- The piece joins a servo motor to the wheel carrier of a guided vehicle, in line with a reducer's input.
- Motor: 70 mm pilot, four M6 screws on a 90 mm circle at 45 degrees, 19 mm shaft 40 mm long.
- Carrier: flat face, the datum, with four M5 threads at ±40 mm by ±40 mm from the shaft's axis.
- Reducer: a 70 mm pilot stands 6 mm out of the carrier's face. The floor of its coupling's bore lies 28 mm behind that face, and the shaft mustn't touch it.
- The motor comes off from its own side, then the flange.
- Torque: 6.4 N m at peak.
- The flange rises and falls with the carrier in a window 100 mm wide.
- 200 a year.

Shaft length decides the thickness. The shaft is 40 mm long and the coupling has 28 mm behind the face, so anything under 12 mm lets the shaft touch bottom. At 14 mm it ends 2 mm short.

One 70 mm bore runs right through. The reducer's pilot enters it from one side by 6 mm and the motor's from the other, so a single cut puts both on one axis.

The outline is 96 mm square with 8 mm corners, which leaves 2 mm on each side in the window. The M5 heads sink 8 mm into the motor's side, so the motor lies flat over them. The M6 threads go through the full thickness.

Peak torque puts only 6.4 / 0.0566 / 4 = 28 N on each M5, so milled 6061-T6, anodised, is ample.

The model, in CadQuery:

```python
"""Motor flange."""

import cadquery as cq

LEAD = 0.5  # lead-in chamfer at both ends of the bore
CLEARANCE = {5: 5.5, 6: 6.6, 8: 9, 10: 11}
COUNTERBORE = {5: 9.5, 6: 11, 8: 14.5, 10: 17.5}
BOSS_W = 96
BOSS_R = 8
FLANGE_T = 14
FLANGE_SINK = 8
MOTOR_PILOT = 70
MOTOR_CIRCLE = 90
FLANGE_SCREWS = [(x * (BOSS_W / 2 - BOSS_R), y * (BOSS_W / 2 - BOSS_R)) for x in (-1, 1) for y in (-1, 1)]

flange = (
    cq.Workplane("XY")
    .box(BOSS_W, BOSS_W, FLANGE_T, centered=(True, True, False))
    .edges("|Z")
    .fillet(BOSS_R)
    .faces(">Z")
    .workplane(origin=(0, 0, FLANGE_T))
    .hole(MOTOR_PILOT)
    .edges("%CIRCLE")
    .edges(cq.selectors.RadiusNthSelector(-1))
    .chamfer(LEAD)
)

flange = (
    flange.faces(">Z")
    .workplane(origin=(0, 0, FLANGE_T))
    .polarArray(MOTOR_CIRCLE / 2, 45, 360, 4)
    .hole(6)
    .faces(">Z")
    .workplane(origin=(0, 0, FLANGE_T))
    .pushPoints(FLANGE_SCREWS)
    .cboreHole(CLEARANCE[5], COUNTERBORE[5], FLANGE_SINK)
)

result = flange
```
